- Carries and drives both rear wheels of a small clockwork tricycle of 120 g.
- Distances run across the toy from its middle plane, left negative.
- Bearings: 2.1 mm holes in two 0.5 mm plates, whose outer faces are at -5.5 and 8.5 mm.
- Drive gear: bore 1.95 mm, pressed on between the plates. The axle goes into the case from the right, with the gear already on it.
- Wheels: bores of 1.72 mm, pressed on last, with inner faces at ±31.3 mm and hubs that end at ±37 mm. They need a positive stop and a grip that doesn't slip.
- Loads: up to 0.6 N at each wheel, acting at ±35 mm, and 3 N mm of drive torque.
- Indoor floors; 30,000 a year.

Everything that grips a wheel has to pass a 2.1 mm bearing hole first. On a plain 2 mm wire a knurl would stand above 2 mm and jam or scrape there. So both ends are reduced to 1.8 mm in the heading die, and a knurl rolled on them comes up to only 2.0 mm.

The steps also locate the wheels. The full 2 mm runs from -31.5 to 31.5 mm, and each hub stops on a short cone there. In the middle the full diameter carries the gear and runs in the plates.

C10C wire forms cold and is strong enough for rolling. The left wheel overhangs its plate by 29.5 mm: 0.6 × 29.5 = 18 N mm, about 23 MPa in 2 mm wire. A hard push on the toy could still bend it.

The ends are chamfered 0.3 mm to lead into holes and bores. The left end is 3.5 mm longer than the right.

The model, in build123d:

```python
"""Rear axle."""

from build123d import *

WIRE, WIRE_POINT = 2, 0.3  # axles and shafts, and the chamfer at their ends
SEAT_D = 1.8
SEAT_CONE = 0.2
REAR_W = 7.4
REAR_TRACK = 70
AXLE_LEFT, AXLE_RIGHT = -42, 38.5


def shaft_profile(*lengths):
    """Half the section of a shaft, from its lengths (diameter, from, to); both ends are pointed."""
    rim = [(diameter / 2, z) for diameter, *ends in lengths for z in ends]
    (r0, z0), (r1, z1) = rim[0], rim[-1]
    return [(0, z0), (r0 - WIRE_POINT, z0), (r0, z0 + WIRE_POINT), *rim[1:-1], (r1, z1 - WIRE_POINT), (r1 - WIRE_POINT, z1), (0, z1)]


WHEEL_SEAT = REAR_TRACK / 2 - REAR_W / 2 + SEAT_CONE  # the rear wheels stop on these shoulders
REAR_AXLE = shaft_profile((SEAT_D, AXLE_LEFT, -WHEEL_SEAT - SEAT_CONE), (WIRE, -WHEEL_SEAT, WHEEL_SEAT), (SEAT_D, WHEEL_SEAT + SEAT_CONE, AXLE_RIGHT))
profile = REAR_AXLE

with BuildPart() as rod:
    with BuildSketch(Plane.XZ):
        Polygon(*profile, align=None)
    revolve(axis=Axis.Z)

result = rod.part
```
